**Hand lever of a toggle latch that shuts a sandblast cabinet's door**
- Datum: the pivot axis, 10.5 mm off the front panel. The door lies to the right; the shut lever points left and rests on the panel.
- Base: two ears 25 mm apart inside, with a 4 mm rivet as pivot.
- Hook: 19 mm wide, on a second 4 mm rivet. With the latch shut, this sits 16 mm left of the pivot and 5.5 mm off the panel. The eye round it is 8.3 mm across. From there the hook rises and passes over the pivot.
- Load: the hook pulls to the right with 100 N when shut, and about 130 N at dead centre.
- The seal's push must keep the latch shut. One finger opens it, with 10 N at most.
- Room: a glove port begins 93 mm left of the pivot.
- Made 3,000 times a year, for a dusty workshop.

Shut, the hook's pull runs 5 mm under the pivot. It therefore turns the lever toward the panel, and the seal itself keeps the latch closed without a spring or catch.

I fold the lever as a channel from 1.5 mm DC01 steel, laser cut and zinc plated. Its web lies on the panel as the stop. The two cheeks carry both rivets in 4.2 mm holes. They are 24 mm apart outside, to run between the ears, and 21 mm inside, which leaves 1 mm on each side of the hook. The web ends 24 mm from the pivot, so that the hook's eye can turn freely.

Each cheek bears 65 N on 4 × 1.5 mm of rivet, or 11 MPa.

The end is bent up 40 degrees as a tab. Its tip is about 70 mm from the pivot and nearly 10 mm clear of the panel, so a finger gets under it. Opening takes 100 × 5 / 70 = 7 N, and the tip stays about 22 mm short of the glove port.

CAD program (build123d, mm):

```python
"""Latch lever. The pivot axis runs along y at x = 0, z = 9; x points to the door and z away from the panel, whose face is at z = -1.5."""

from build123d import *

SHEET = 1.2
HEAVY = 1.5
LATCH_PIN, PIVOT_H, THROW, HOOK_PIN_H = 4, 10.5, 16, 5.5
LEVER_W = 24
LEVER_L = 58
CHEEK_R = 4.5


def on(face, points):
    return [face * Pos(*p) for p in points]


def plate(outline, face=Pos(), t=SHEET, corners=(), r=0):
    """A flat of sheet; the listed corners are rounded."""
    with BuildSketch(Plane(face)) as flat:
        Polygon(*outline, align=None)
        if corners:
            fillet([flat.vertices().sort_by_distance(outline[k])[0] for k in corners], r)
    extrude(flat.sketch, -t)


def box(x0, x1, y0, y1):
    return [(x0, y0), (x1, y0), (x1, y1), (x0, y1)]


def mirrored(half):
    return half + [(-x, y) for x, y in reversed(half)]


def fold(a, b, angle, face=Pos(), t=SHEET, r=None):
    """A bend along the edge a-b, the blank on its left. Returns the plane beyond: origin mid-edge, x toward a, y outward."""
    a, b, r = Vector(a), Vector(b), r or t
    edge, centre = face * Plane((a + b) / 2, a - b, (0, 0, 1)).location, Pos(Z=-t - r if angle > 0 else r)
    with BuildSketch(Plane(edge * Pos(Z=-t / 2) * Rot(X=90))) as section:
        Rectangle((a - b).length, t)
    revolve(section.sketch, (edge * centre * Rot(Z=180 * (angle > 0))).x_axis, abs(angle))
    return edge * centre * Rot(X=-angle) * centre.inverse()


def holes(places, d, frame=Pos(), reach=8):
    """Holes at places of the product, in a piece that stands at `frame`."""
    with Locations(*[frame.inverse() * p for p in places]):
        Cylinder(d / 2, 2 * reach, mode=Mode.SUBTRACT)


half, nose, top = LEVER_W / 2 - 2 * HEAVY, -THROW - 8, PIVOT_H + CHEEK_R - 2 * HEAVY
cheek = [(-LEVER_L + 2, 0), (nose, 0), (nose + 2, -2), (-10, -2), (-3, top - 2 * CHEEK_R), (CHEEK_R, top - 2 * CHEEK_R), (CHEEK_R, top), (nose, top), (-LEVER_L + 2, 5)]
middle = (cheek[0][0] + nose) / 2
with BuildPart() as lever:
    plate(box(-LEVER_L, nose, -half, half), t=HEAVY)
    for s in (-1, 1):
        wall = fold(*[(nose, s * half), (cheek[0][0], s * half)][::s], -90, t=HEAVY)
        plate([(s * (x - middle), y) for x, y in cheek], wall, HEAVY, (5, 6), CHEEK_R - 0.5)
        holes(on(wall, [(-s * middle, PIVOT_H - 2 * HEAVY), (-s * (THROW + middle), HOOK_PIN_H - 2 * HEAVY)]), LATCH_PIN + 0.2, reach=2)
    tab = fold((-LEVER_L, half), (-LEVER_L, -half), -40, t=HEAVY)
    plate(mirrored([(half, 0), (LEVER_W / 2, 3), (LEVER_W / 2, 14)]), tab, HEAVY, (2, 3), 3)  # thumb tab

result = lever.part
```
